Children build a toy robot from beams and take it apart again. This piece joins two beams lying face to face.

- Each beam is 7.8 mm thick and takes up 8 mm of the grid. Its hole is 4.9 mm across, counterbored 6 mm by 0.8 mm at both ends.
- Nothing may stand proud of the beams' outer faces, since another beam may lie there.
- A ten-year-old pushes it in with 30 N at most and draws it with 50 N at most, many times over.
- It must not rattle or turn freely.
- Worst load: 35 N across the joint, where the kicking drive is mounted.
- Indoor use; 6.1 million a year.

The joint has to snap by hand and survive being undone, so I mould the pin in nylon as a tube whose ends are slit into two legs. A 5.7 mm lip on each tip must shrink 0.8 mm to pass the 4.9 mm hole; the 1.4 mm slit allows that. The lip then opens into the far counterbore, ramped both ways so that it also comes out. I expect about 25 N in and up to 45 N out, to be tested.

A 5.8 mm collar fills the two counterbores where the beams meet, and sets the depth. The whole pin is 15.8 mm long, so on the grid its tips end flush with the beams' outer faces, with nothing to spare. Two beams pressed together measure only 15.6 mm, and each tip then stands 0.1 mm proud, which the brief forbids. So the collar must grow from 1.6 to 1.8 mm, 0.1 mm on each side: it then holds the beams 0.2 mm apart, as on the grid, and the tips stay flush. A band 0.08 mm proud of the 4.8 mm shank rubs in the middle of each hole and stops the rattle. Beside the collar the tube has 11 mm² of section, so 35 N gives only 3 MPa. The collar has one flat, where the gate's stub stays clear of the counterbore.

The part in build123d (millimetres):

```python
"""Pin."""

from functools import cache
from math import radians, tan
from build123d import *

PITCH = 8
DRAFT, CORE_DRAFT = 0.6, 1
SHUT_OFF = 3                            # the edges of an opening lean so far where the mould's halves shut on each other
HOLE_D = 4.9
SINK_DEPTH = 0.8
PIN_D, PIN_BORE, COLLAR_D, COLLAR_FLAT = 4.8, 3.1, 5.8, 2.45        # the collar's flat, from the axis
LIP_D, LIP_L, LIP_BACK, LIP_LEAD = 5.7, 0.9, 0.25, 0.5  # a lip is ramped both ways: about 25 N puts a pin in, and up to 45 N draws it
SLIT_W, SLIT_L, BAND, BAND_L = 1.4, 6.6, 0.08, 1.2      # the friction band stands so far off the shank
RIDGE_D, WINDOW_W, WINDOW_L = 5.2, 0.6, 11              # a long pin's middle has a slight ridge, which gives 0.15 into a narrow window: about 25 N moves a beam over it, either way
END_PLAY = 0.1
Z = Vector(0, 0, 1)
LOW = (Align.CENTER, Align.CENTER, Align.MIN)
LEAN, CORE_LEAN, SHUT_LEAN = [tan(radians(angle)) for angle in (DRAFT, CORE_DRAFT, SHUT_OFF)]


def disc(d, at=(0, 0)):
    with BuildSketch() as s:
        with Locations(at):
            Circle(d / 2)
    return s.sketch


def drafted(sketch, z0, z1, edge=0, taper=DRAFT):
    """The sketch drawn from z0 to z1, narrowing on its way; edge rounds its far rim."""
    with BuildPart() as p:
        extrude(sketch, abs(z1 - z0), dir=Z)
        if taper:
            draft(p.faces().filter_by(lambda f: abs(f.normal_at().Z) < 0.5), Plane.XY, taper)
        if edge:
            fillet(p.edges().group_by(Axis.Z)[-1], edge)
        if z1 < z0:
            mirror(about=Plane.XY, mode=Mode.REPLACE)
    return Pos(0, 0, z0) * p.part


def straight(sketch, z0, z1):
    return drafted(sketch, z0, z1, taper=0)


def turned(*points):
    """A profile of (radius, z) revolved about z."""
    with BuildPart() as p:
        with BuildSketch(Plane.XZ):
            Polygon(*points, align=None)
        revolve(axis=Axis.Z)
    return p.part


def pin_bore(length, start=0):
    """The drafted core of a pin's end, along x."""
    return Rot(0, 90, 0) * drafted(disc(PIN_BORE + (length - start) * LEAN), length, start)


def pin_slit(length):
    with BuildSketch() as s:
        with Locations((length, 0)):
            SlotOverall(2 * SLIT_L, SLIT_W)
    return straight(s.sketch, -COLLAR_D, COLLAR_D)


def pin_window():
    with BuildSketch() as s:
        with Locations((PITCH - LIP_L / 2, 0)):
            SlotOverall(WINDOW_L, WINDOW_W)
    return straight(s.sketch, -COLLAR_D, COLLAR_D)


def lip_trim(heel, d):
    """What cuts a lip or ridge to two crescents: with its legs closed, it is as round as the hole."""
    with BuildPart() as p:
        with BuildSketch(Plane.YZ.offset(heel)):
            Circle(d)
            SlotOverall(d + END_PLAY, HOLE_D, mode=Mode.SUBTRACT)
        extrude(amount=LIP_L + SINK_DEPTH)
    return p.part


CROSSWISE = Rot(90, 0, 0)


@cache
def pin_end(length, root=0, floor=0):
    """One end of a pin, along x from the middle of its collar: a tube with a friction band, a lip on its slit tip, and a ridge where two beams meet on it."""
    r, lip, tip = PIN_D / 2, LIP_D / 2, length - END_PLAY
    profile = [(0, root), (COLLAR_D / 2, root), (COLLAR_D / 2, SINK_DEPTH), (r, SINK_DEPTH)]
    if length >= PITCH:
        profile += [(r + up, PITCH / 2 + at * BAND_L) for up, at in ((0, -1), (BAND, -0.5), (BAND, 0.5), (0, 1))]
    if length > PITCH:
        profile += [(r, PITCH - LIP_L), (RIDGE_D / 2, PITCH - LIP_BACK), (RIDGE_D / 2, PITCH), (r, PITCH + SINK_DEPTH)]
    profile += [(r, length - LIP_L), (lip, length - LIP_L + LIP_BACK), (lip, tip - LIP_LEAD), (r - BAND, tip), (0, tip)]
    with BuildPart() as p:
        add(turned(*profile), rotation=(0, 90, 0))
        add(pin_bore(length, floor), mode=Mode.SUBTRACT)
        if length > PITCH:
            add([lip_trim(PITCH - LIP_L, RIDGE_D), pin_window()], mode=Mode.SUBTRACT)
        with Locations(Location() if length == PITCH else CROSSWISE):
            add([lip_trim(length - LIP_L, LIP_D), pin_slit(length)], mode=Mode.SUBTRACT)
    return p.part


ahead = PITCH
behind = PITCH

with BuildPart() as p:
    add(pin_end(ahead))
    add(pin_end(behind), rotation=(0, 0, 180))
    with Locations((0, 0, COLLAR_FLAT)):
        Box(2 * SINK_DEPTH, COLLAR_D, COLLAR_D, align=LOW, mode=Mode.SUBTRACT)

result = p.part
```
